- Three alike on a truck's steering plate. Two stop the turning drive unit just past ±90° and hold an M12 × 1 proximity switch there; the third holds a switch at straight ahead.
- Datum: the steering axis and the plate's top face; X along the truck, Y across.
- Switch axes lie along X, 12.5 mm above the plate. End blocks: contact face at X = -13, switch at Y = ±122. Centre block: face at X = 130, switch at Y = 0.
- The lug is 18 mm across, reaches 127 mm from the axis and strikes level with the switch.
- The plate is 50 mm thick, but only 21 mm within 120 mm of the axis. Its milled seats must not be warped.
- Room for the end blocks: Y from 106 to 200, and 34 mm behind the face.
- Load: 600 N m of steering torque, about 5 kN at the lug.
- 600 a year.

Welding could warp the plate's seats, so each block is held by two M10 screws. They stand 18 and 63 mm outward from the switch, where the plate has its full thickness for the threads.

The lug bears on the inner edge of the switch's hole, outside the pair of screws and 69 mm from the farther one. The nearer one therefore takes 5 × 69 / 45 = 7.7 kN sideways. If friction lets go, that is about 130 MPa across an M10 thread.

The block is a 90 mm length of 25 × 20 mm flat bar in S235, sawn, drilled and tapped, with no other machining. Its 25 mm height puts the switch's M12 × 1 thread in the middle, level with the lug. The 20 mm thickness takes the blow and carries the thread. One shape serves all three places.

The model, in CadQuery:

```python
"""Stop block, drawn from the switch's axis at mid-thickness: X runs along the bar toward the screws, Y is the height, and Z points out of the contact face."""

import cadquery as cq

CLEAR = {3: 3.4, 4: 4.5, 5: 5.5, 6: 6.6, 8: 9, 10: 11, 12: 13.5, 16: 17.5, 20: 22}
BLOCK = (20, 30, 25)  # round a proximity switch
STOP_LENGTH, STOP_SCREWS = 90, (18, 63)  # from the switch outward, where the plate has its full thickness

result = (
    cq.Workplane("XY", origin=((STOP_LENGTH - BLOCK[1]) / 2, 0, 0))
    .box(STOP_LENGTH, BLOCK[2], BLOCK[0])
    .faces(">Z")
    .workplane(origin=(0, 0, 0))
    .hole(12)
    .copyWorkplane(cq.Workplane("XZ", origin=(0, -BLOCK[2] / 2, 0)))
    .pushPoints([(run, 0) for run in STOP_SCREWS])
    .hole(CLEAR[10])
)
```
